Under our evaporator's chamber, in a bay open at the front, hang two pairs of bare copper posts at up to 10 V and 60 A. Each pair needs a cover against fingers and dropped tools. Left and right pairs are mirror images; one part should fit both. 24 a year.

The datum is the centre of the outer face of a water-cooled bar, 68 mm long front to back, that clamps each pair. That face has M3 threads 8 mm above and below centre. Washers on the posts reach 35.6 mm inward. The deck is 36 mm above. Cable lugs end 59 mm below; their 12 mm barrels point down, 19 mm in front of and behind centre. An elbow reaches 53.5 mm forward, and its 6.35 mm hose leaves inward, level with the bar and 47 mm forward.

Cables and hose are already connected when the cover goes on from the front and below.

Everything inside is connected before the cover arrives, so it is a box open at the top and rear, and it slides in from the front and then up.

- Inside it is 37 mm wide, 1.4 mm more than the washers need.
- The front wall passes 2.5 mm ahead of the elbow, and the top edge stops 1 mm below the deck.
- The floor lies 7.5 mm under the lugs but closes only the front. From 28 mm forward of centre it is open, which clears the nearer lug's barrel by 3 mm and lets the cables drop through.
- A slot 8.35 mm wide, open at the top, lets the cover rise past the hose.

Slots and M3 clearance holes are cut in both side walls. The same part therefore screws to the bar on its left or its right.

The box alone would not keep fingers out from below or behind. Its floor is open over 37 by 62 mm, with bare lugs 10 mm above its lower edge, and its rear is open over 37 by 104 mm, with the rear post's live steel washer 3 mm inside. Three flat pieces of 2.5 mm PA12 therefore close it once it is on, with cables and hoses still connected.

- The floor piece swings up from the inner side. Two slots 13 mm wide, open outward, take the cables, whose centres lie 14 mm inward of the bar's outer face. Between each cable and the side wall that leaves a gap of 8 to 9 mm. The slots leave three tongues, and a cable tie through 4.5 mm holes in the side walls holds up each. This piece goes on last, because its rear edge reaches under the rear wall.
- The rear wall is split at the bar's rear water fitting. Both pieces slide in from the outer side: the upper one above the fitting, the lower one below it. The lower one then rises 17 mm, which brings its tongue up on the inner side of the fitting. The bar's own end, 19 by 25.4 mm, closes the window that is left round the fitting.
- Two cable ties round the whole cover, one just above the bar and one below it, hold the rear pieces. The pump's flange stays 2 mm clear of their inner edge.

No gap left is wider than 10 mm, and a finger counts as 12 mm thick. Turned over, the same flat pieces fit the other pair.

The walls are 2.5 mm PA12, an insulator, sintered from powder. At 24 a year a mould would not pay, and the slots and open floor cost nothing extra this way. The flat pieces are sintered with the cover, 6 mm off their places on 2 mm pins, and are clipped off flush before fitting.

The part in OpenSCAD (millimetres):

```openscad
// Post cover. The origin is level with the datum but midway between the side walls,
// 18.5 mm inward of the bar's outer face; y points to the rear, z up.

$fn = 96;
eps = 0.01;

DECK_Z = 335;
DECK_T = 18;
DECK_UNDER = DECK_Z - DECK_T;
ELBOW_H = 13;
HOSE_D = 6.35;
COOLER_Z = 281;
COOLER_L = 68;
COOLER_SCREW_PITCH = [18, 16];
COVER_W = 37;
COVER_T = 2.5;
COVER_FRONT = 56;
COVER_FLOOR = 28;
COVER_LOW = 212;
CLEARANCE = 3.4;  // M3
LUG = [4.45, 19];  // cable lugs: outward of the origin, and in front of and behind it
CABLE_SLOT = 13;
FITTING = 9;  // half the height of the window at the bar's rear water fitting
TIE_HOLE = 4.5;
TIE_Y = 28;
TIE_UP = 6;
APART = 6;  // the flat pieces are sintered this far off their places
PIN = 2;

top = DECK_UNDER - 1 - COOLER_Z;
low = COVER_LOW - COOLER_Z;
hose = -COOLER_L / 2 - ELBOW_H;
side = COVER_W / 2 + COVER_T;
rear = COOLER_L / 2;

module block(x0, x1, y0, y1, z0, z1) {
    translate([x0, y0, z0])
        cube([x1 - x0, y1 - y0, z1 - z0]);
}

// outline from above, with the front corners rounded
module outline() {
    hull() {
        for (x = [-COVER_W / 2, COVER_W / 2])
            translate([x, -COVER_FRONT])
                circle(r = COVER_T);
        translate([-COVER_W / 2 - COVER_T, 0])
            square([COVER_W + 2 * COVER_T, COOLER_L / 2]);
    }
}

module side_openings() {
    // way for the hose between the coolers
    hull()
        for (z = [0, 2 * top])
            translate([hose, z])
                circle(d = HOSE_D + 2);
    for (z = [-1, 1] * COOLER_SCREW_PITCH[1] / 2)
        translate([0, z])
            circle(d = CLEARANCE);
    // ties that hold the floor piece
    for (y = [-1, 0, 1] * TIE_Y)
        translate([y, low + TIE_UP])
            circle(d = TIE_HOLE);
}

// The flat pieces are drawn for a bar on the right (+x); turned over, they fit the other pair.
module floor_piece() {
    difference() {
        // its front edge laps 5 mm under the cover's own floor
        block(-side, side, COVER_FLOOR - COVER_FRONT - 5, rear + COVER_T, -COVER_T, 0);
        for (y = [-1, 1] * LUG[1])
            block(LUG[0] - CABLE_SLOT / 2, side + eps, y - CABLE_SLOT / 2, y + CABLE_SLOT / 2, -COVER_T - eps, eps);
    }
}

// one above the fitting, and one below it with a tongue on its inner side
module rear_pieces() {
    block(-side, side, 0, COVER_T, FITTING, top);
    block(-side, side, 0, COVER_T, low, -FITTING);
    block(-side, 0, 0, COVER_T, -FITTING - eps, FITTING - 1);
}

// they join the flat pieces to the side walls, and are clipped off before fitting
module pins() {
    for (x = [-1, 1] * (COVER_W + COVER_T) / 2) {
        block(x - PIN / 2, x + PIN / 2, -PIN / 2, PIN / 2, low - APART - eps, low + eps);
        for (z = [-40, 22])
            block(x - PIN / 2, x + PIN / 2, rear - eps, rear + APART + eps, z - PIN / 2, z + PIN / 2);
    }
}

// it slides from the front over the tails, nuts and lugs of either source
module post_cover() {
    difference() {
        translate([0, 0, low])
            linear_extrude(top - low)
                outline();
        block(-COVER_W / 2, COVER_W / 2, -COVER_FRONT, COOLER_L / 2 + eps, low + COVER_T, top + eps);
        // way for the cables
        block(-COVER_W / 2, COVER_W / 2, COVER_FLOOR - COVER_FRONT, COOLER_L / 2 + eps, low - eps, top + eps);
        rotate([90, 0, 90])
            linear_extrude(2 * COVER_W, center = true)
                side_openings();
    }
    translate([0, 0, low - APART])
        floor_piece();
    translate([0, rear + APART, 0])
        rear_pieces();
    pins();
}

post_cover();
```
